A flat cable harness 27 mm wide winds round the rear of a robot's fixed shoulder motor as the arm swings through 220°, and needs a round surface there, since the motor is 60 mm square with 9.3 mm notches in its corners. Measured forward from the motor's rear end, the harness is centred at 14.5 mm, a round 48 mm encoder fills the first 22 mm and the square body follows; on one flat a plug reaches 37 mm from the axis, and the harness arrives past the next flat, so both must stay open. The part must stay within 53 mm of the axis, a cover lies 3 mm behind the motor, and 300 are needed a year.

A drum with a square, notched inside would need a mould of its own, and 300 a year do not ask for one. It is printed in PA12.

The drum covers only 180°, which leaves the plug's flat and the harness's way in open. Its radius of 38.5 mm is the smallest that goes round the notched body with a useful wall: the body's corners, with 0.2 mm of play, reach 36.8 mm, leaving 1.7 mm.

It is 36 mm long. The front 14.5 mm sit on the square body, which stops it turning; the rest reaches over the round encoder. A rim of 47 mm radius and 1.5 mm thickness divides the length. Behind it is a 28.5 mm track for the harness, and ahead of it a 6 mm strip for a cable tie that binds guide and harness to the motor.

The end of the drum over which the harness comes on is rounded to 2 mm, since a square edge would chafe the leads as the arm swings; the wall there is 3.6 mm thick. The rim's outer corner at that end is rounded alike.

The part in CadQuery (millimetres):

```python
"""J2 cable guide. A smooth drum over the J2 motor's brake and encoder, keyed on the square brake. The harness winds on it.

The motor's axis is the y axis. Its rear end is at y = 106.5, forward is -y, and its plug is on the +x flat.
"""

import math
import cadquery as cq


def around(radius, angle):
    """The (x, z) of a point about an axis along y; the angle runs from straight up toward +x."""
    t = math.radians(90 - angle)
    return (radius * math.cos(t), radius * math.sin(t))


SERVO_FRAME = 60
SERVO_PCD = 70
GUIDE_R = 38.5
GUIDE_Y = (70, 106)
GUIDE_ARC = (240, 420)
GUIDE_RIM = (47, 76, 1.5)
GUIDE_ROUND = 2  # on the end over which the harness comes on


def guide_sector(radius, start, height):
    """The half disc, raised from y = start toward +y."""
    ends = [around(radius, angle) for angle in GUIDE_ARC]
    return (
        cq.Workplane("XZ", origin=(0, start, 0))
        .moveTo(*ends[0])
        .threePointArc(around(radius, sum(GUIDE_ARC) / 2), ends[1])
        .close()
        .extrude(-height)
        .edges("|Y").edges("<Z")  # the lower end, where the arc starts
        .fillet(GUIDE_ROUND)
    )


def servo_body(start, height, play=0):
    """The square body, its corners relieved for the flange screws."""
    plane = cq.Workplane("XZ", origin=(0, start, 0))
    pitch = SERVO_PCD / math.sqrt(2) + 12
    reliefs = (
        plane.rarray(pitch, pitch, 2, 2)
        .rect(20 - 2 * play, 20 - 2 * play)
        .extrude(-height)
        .edges("|Y")
        .fillet(3.9 - play)
    )
    return (
        plane.rect(SERVO_FRAME + 2 * play, SERVO_FRAME + 2 * play)
        .extrude(-height)
        .cut(reliefs)
    )


(start, end), (rim, rim_y, rim_t) = GUIDE_Y, GUIDE_RIM
result = (
    guide_sector(GUIDE_R, start, end - start)
    .union(guide_sector(rim, rim_y, rim_t))
    .cut(servo_body(start, end - start, 0.2))
)
```
